We need a floor for a small servo case, 200,000 a year, used indoors. Take the servo's underside as Z 0 and its output axis as X 0.

The middle case stands on it at Z 4.5, 20 × 8.5 mm, from X −4.5 to 15.5. It has a rebate 0.82 high that takes the inner half of a 0.8 wall. At the two screw corners its posts, 2.3 mm square, interrupt the rebate. A 6 mm motor at X 11.6 ends at Z 0.95 and must not be able to drop out. Two 1 mm screws enter from below at (14.4, −3.15) and (−3.4, 3.15); their heads, 1.7 across and 0.6 high, may not stand out.

Five 0.65 mm wires, side by side and centred on Y −1.2, leave through the −X end. The middle case has a tongue there, from X −4.4 to −3.7, that presses on them. It is 3.5 mm wide at its lower edge and widens upward at 3° a side. Its underside falls outward at 17° from Z 1.15 at X −3.7. Give the wires something to be gripped against.

The motor decides the floor: at 0.8 mm thick it ends 0.15 mm below the can, so it backs the motor up without being forced off its seam. The end wall is hollowed round the can, since a full 0.8 mm wall would leave at most 0.1 mm beside it.

I mould it in PA6 with 0.6° of draft. A lip 0.7 mm high enters the middle case and has a sloped lead-in. It is broken at the screw corners, where the posts need the room.

Corner notches 0.6 mm deep take the screw heads flush. Pads inside keep 0.8 mm of floor above them, except where the hollow for the motor cuts into the pad beside it. Only 0.2 mm is left there over the notch's inner edge, on a sliver 0.5 mm long and 0.04 mm wide. It lies 0.2 mm outside the screw head, which still bears on full material.

The wires pass a notch 3.6 mm wide, with sides that open at 3° so the tongue finds its way in. Its sill runs parallel to the tongue, 0.45 mm below it. The 0.65 mm sleeves are squeezed by 0.2 mm and hold against a pull.

The part in CadQuery (millimetres):

```python
"""Bottom cover."""

import math
import cadquery as cq

DRAFT = 0.6
LEAD_IN, LEAD_ANGLE = 0.3, 30  # length and slope of the chamfers that lead one piece into another
PLAY, GAP = 0.12, 0.15  # across a fit that locates no gear; between pieces that pass each other
LIP_PLAY = 0.04
CASE_L, CASE_W, CASE_R = 20, 8.5, 0.6
CABLE_END = -4.5
FAR_END = CABLE_END + CASE_L
LOWER_SEAM = 4.5
EDGE_BREAK = 0.1
HEEL_L, HEEL_H = 0.8, 0.4
WALL, INNER_R, FLOOR_R = 0.8, 0.3, 0.2
LIP_H, REBATE = 0.7, WALL / 2  # half lap at the seam
SCREW_D = 1
SCREW_HEAD_H = 0.6
SCREW_INSET, SCREW_NOTCH = 1.1, 2.2
SCREW_HOLE = SCREW_D + PLAY
SCREW_POST = 2.3
SCREW_POST_R = 1
SCREW_PAD_D = 3.1
SCREW_CORNERS = [(FAR_END, -CASE_W / 2), (CABLE_END, CASE_W / 2)]
SCREWS = [(x - math.copysign(SCREW_INSET, x), y - math.copysign(SCREW_INSET, y)) for x, y in SCREW_CORNERS]
STAGES = [(0.2, 9, 26, 0.7), (0.2, 9, 28, 0.7), (0.2, 9, 28, 0.7), (0.2, 9, 28, 1.5), (0.25, 9, 26, 2.9)]
SHIFTS = [(0.35, -0.35), (0.3, -0.3), (0.3, -0.3), (0.3, -0.3), (0.45, -0.35)]  # profile shifts of pinion and wheel, in modules; the gear data only place the motor here
CENTRES = [module * ((pinion + wheel) / 2 + sum(shifts)) for (module, pinion, wheel, _), shifts in zip(STAGES, SHIFTS)]
PIN_A_X = CENTRES[4]
PIN_B_X = PIN_A_X + CENTRES[3]
MOTOR_X = PIN_B_X + CENTRES[0]
MOTOR_D = 6
NOTCH_Y, NOTCH_W, NOTCH_TAPER = -1.2, 3.6, 3  # clear of the screw in the far corner; its taper leads the tongue in
SILL_EDGE, SILL_CREST, SILL_ANGLE = CABLE_END + 0.4, CABLE_END + 1.2, 17  # the wires run down a sill and leave at the heel


def lean(height, angle=DRAFT):
    """What a drafted face moves in over that height."""
    return abs(height) * math.tan(math.radians(angle))


def rounded_rect(length, width, radius):
    """A rectangle with rounded corners, centred."""
    return cq.Sketch().rect(length, width).vertices().fillet(radius)


def outline(inset=0.0):
    """The case's section at the seam, moved in by inset."""
    section = rounded_rect(CASE_L - 2 * inset, CASE_W - 2 * inset, max(CASE_R - inset, INNER_R))
    return cq.Workplane("XY", origin=(CABLE_END + CASE_L / 2, 0, LOWER_SEAM)).placeSketch(section)


def seam_lip():
    """The inner half of the wall, which enters the next shell with a lead-in; it is broken at the screw posts"""
    breaks = (
        cq.Workplane("XY", origin=(0, 0, LOWER_SEAM))
        .pushPoints(SCREW_CORNERS)
        .box(2 * (SCREW_POST + GAP), 2 * (SCREW_POST + GAP), LIP_H, centered=(True, True, False))
    )
    return (
        outline(REBATE + LIP_PLAY / 2)
        .extrude(LIP_H - LEAD_IN)
        .faces(">Z")
        .wires()
        .toPending()
        .extrude(LEAD_IN, taper=LEAD_ANGLE)
        .cut(outline(WALL).extrude(LIP_H))
        .cut(breaks)
    )


def cored_hole(x, y, mouth, end, diameter, drafted=False, lead_in=LEAD_IN, angle=LEAD_ANGLE):
    """The room of a core pin that enters at height mouth, with a lead-in there; the diameter holds at its end."""
    way, radius = math.copysign(1, end - mouth), diameter / 2
    wide = radius + (lean(end - mouth) if drafted else 0)
    return (
        cq.Workplane("XZ", origin=(x, y, 0))
        .polyline([(0, mouth), (wide + lean(lead_in, angle), mouth), (wide, mouth + way * lead_in), (radius, end), (0, end)])
        .close()
        .revolve(360, (0, 0, 0), (0, 1, 0))
    )


def over_sill(x, height):
    """The level at x of a line that runs that high over the sill."""
    return WALL + (x - SILL_CREST) * math.tan(math.radians(SILL_ANGLE)) + height / math.cos(math.radians(SILL_ANGLE))


def wire_notch():
    """The way of the five wires through the bottom cover, open toward the seam"""
    top = LOWER_SEAM + WALL
    wide = NOTCH_W / 2 + lean(LOWER_SEAM, NOTCH_TAPER)
    narrow = wide - lean(top, NOTCH_TAPER)
    sill = (
        cq.Workplane("XZ")
        .polyline([(SILL_EDGE, 0), (SILL_CREST, 0), (SILL_CREST, WALL), (SILL_EDGE, over_sill(SILL_EDGE, 0))])
        .close()
        .extrude(CASE_W, both=True)
    )
    return (
        cq.Workplane("YZ", origin=(CABLE_END, 0, 0))
        .polyline([(NOTCH_Y - narrow, 0), (NOTCH_Y + narrow, 0), (NOTCH_Y + wide, top), (NOTCH_Y - wide, top)])
        .close()
        .extrude(SILL_CREST - CABLE_END)
        .cut(sill)
    )


cover = outline().extrude(-LOWER_SEAM, taper=DRAFT).faces("<Z").edges().chamfer(EDGE_BREAK)

# chamfered heel under the lead
heel = (
    cq.Workplane("XZ")
    .polyline([(CABLE_END, 0), (CABLE_END + HEEL_L, 0), (CABLE_END, HEEL_H)])
    .close()
    .extrude(CASE_W, both=True)
)

# corner notches for the screw heads
head_notches = (
    cq.Workplane("XY")
    .pushPoints(SCREW_CORNERS)
    .placeSketch(rounded_rect(2 * SCREW_NOTCH, 2 * SCREW_NOTCH, SCREW_NOTCH - SCREW_INSET))
    .extrude(SCREW_HEAD_H)
)

# the room, less the pads over the notches; its floor backs up the motor
room_h = LOWER_SEAM - WALL
post_foot = SCREW_POST + lean(room_h)
posts = (
    cq.Workplane("XY", origin=(0, 0, WALL))
    .pushPoints(SCREW_CORNERS)
    .placeSketch(rounded_rect(2 * post_foot, 2 * post_foot, SCREW_POST_R + lean(room_h)))
    .extrude(room_h, taper=DRAFT)
)
pads = cq.Workplane("XY").pushPoints(SCREWS).circle(SCREW_PAD_D / 2).extrude(SCREW_HEAD_H + WALL)
hollow = (
    outline(WALL)
    .extrude(-room_h, taper=DRAFT)
    .cut(posts)
    .faces("<Z")
    .edges()
    .fillet(FLOOR_R)
    .cut(pads)
)

# the end wall gives way to the motor
motor = cq.Solid.makeCone(
    MOTOR_D / 2 + GAP, MOTOR_D / 2 + GAP + lean(LOWER_SEAM), LOWER_SEAM, cq.Vector(MOTOR_X, 0, WALL)
)

cover = cover.cut(heel).cut(head_notches).cut(hollow).union(seam_lip()).cut(cq.Workplane(obj=motor))
for x, y in SCREWS:
    cover = cover.cut(cored_hole(x, y, LOWER_SEAM, SCREW_HEAD_H, SCREW_HOLE, drafted=True, lead_in=EDGE_BREAK))

result = cover.cut(wire_notch())
```
